Job: carry a driven robot wheel and turn it. 400 a year, outdoors behind a lip seal.

All positions run outward from the robot's centre line.

- Gearbox shaft: 14 across with a 5 mm key, shoulder at 159, end at 186. It may carry torque only, and its shoulder must stay free.
- Two 6204 bearings (20 bore), at 196 to 210 and 226 to 240, with a loose spacer between.
- Wheel hub: 20 bore from 240 to 276, for a 6 mm key. A 6 mm washer and an M12 lock nut, 14.4 high, hold it.
- Wheel: middle at 269, tyre radius 145. Nothing may stand out past 300.

Peak torque is 66 N m. In a sideways skid the wheel carries 466 N upward and 326 N across the tyre at the ground. The nut must clamp hub, bearings and spacer as one stack.

The skid governs. Where the hub's key seat begins, at 244.5, the moment is 466 × 24.5 + 326 × 145 = 58.7 N m. Counting only a 16.5 mm core under the seat, that is 133 MPa, and 66 N m adds 75 MPa of shear: about 190 MPa together. Quenched and tempered 42CrMo4 yields above 650 MPa.

The axle is turned from bar. A 28 mm collar ends in a shoulder at 196, against which the nut draws the whole stack. The journal stops at 272, 4 short of the hub's end, so the washer presses on the hub and never on the axle.

The collar holds a 14 mm socket, 28 deep, for the gearbox shaft. It starts at 160 and leaves the shaft's shoulder 1 mm free. Its keyway is broached and runs out into a 6 mm cross hole.

The journal is 20.01 under the bearings and eases to 19.96 for the hub. Zinc protects it outside the masked seats.

The part in CadQuery (millimetres):

```python
"""Axle."""

import cadquery as cq

PITCH = {2: 0.4, 3: 0.5, 4: 0.7, 5: 0.8, 6: 1, 8: 1.25, 12: 1.75, 16: 1, 22: 1.5}
LEAD_IN = 0.5
TIGHT = 0.01  # the step by which bearing seats are tight
PLAY = 0.04  # sliding fit, off the shaft
AXLE_BEARING, AXLE_BEARING_AT = (20, 47, 14), (196, 226)  # 6204
AXLE_IN, AXLE_END, COLLAR_D, AXLE_SOCKET, AXLE_THREAD, AXLE_KEY_AT = 160, 299, 28, 28, 12, 257
HUB_END = 276
KEY, KEY_SUNK = 6, 3.5  # DIN 6885
GEARBOX_SHAFT = 14

AXLE_CLIP_AT = AXLE_BEARING_AT[1] + AXLE_BEARING[2]


def thread_relief(d, z):
    """The groove in which a thread runs out against a shoulder at z."""
    r, wide = d / 2 - 0.75 * PITCH[d], 2 * PITCH[d]
    return [(r, z), (r, z + wide), (d / 2, z + wide)]


JOURNAL = AXLE_BEARING[0] / 2
SEAT_R = JOURNAL + TIGHT / 2
HUB_R = JOURNAL - PLAY / 2
SHOULDER = HUB_END - 4
AXLE = [
    (GEARBOX_SHAFT / 2, AXLE_IN + LEAD_IN),
    (GEARBOX_SHAFT / 2 + LEAD_IN, AXLE_IN),
    (COLLAR_D / 2 - LEAD_IN, AXLE_IN),
    (COLLAR_D / 2, AXLE_IN + LEAD_IN),
    (COLLAR_D / 2, AXLE_BEARING_AT[0] - LEAD_IN),
    (COLLAR_D / 2 - LEAD_IN, AXLE_BEARING_AT[0]),
    (SEAT_R, AXLE_BEARING_AT[0]),
    (SEAT_R, AXLE_CLIP_AT),
    (HUB_R, AXLE_CLIP_AT + 1),
    (HUB_R, SHOULDER - LEAD_IN),
    (HUB_R - LEAD_IN, SHOULDER),
    *thread_relief(AXLE_THREAD, SHOULDER),
    (AXLE_THREAD / 2, AXLE_END - 1.2),
    (AXLE_THREAD / 2 - 1.2, AXLE_END),
    (0, AXLE_END),
    (0, AXLE_IN + AXLE_SOCKET),
    (GEARBOX_SHAFT / 2, AXLE_IN + AXLE_SOCKET),
]
AXLE_CHIP_HOLE = AXLE_IN + AXLE_SOCKET - 3.5

axle = cq.Workplane("XZ").polyline(AXLE).close().revolve(360, (0, 0), (0, 1))

key_seat = (
    cq.Workplane("YZ", origin=(JOURNAL, 0, AXLE_KEY_AT))
    .slot2D(25, KEY, 90)
    .extrude(-KEY_SUNK)
)
keyway = cq.Workplane("XY", origin=(0, 0, AXLE_IN)).box(
    GEARBOX_SHAFT / 2 + 2.3, 5, AXLE_CHIP_HOLE - AXLE_IN, centered=(False, True, False)
)
# the broach runs out here
chip_hole = (
    cq.Workplane("YZ", origin=(0, 0, AXLE_CHIP_HOLE))
    .circle(6 / 2)
    .extrude(COLLAR_D / 2)
)

result = axle.cut(key_seat).cut(keyway).cut(chip_hole)
```
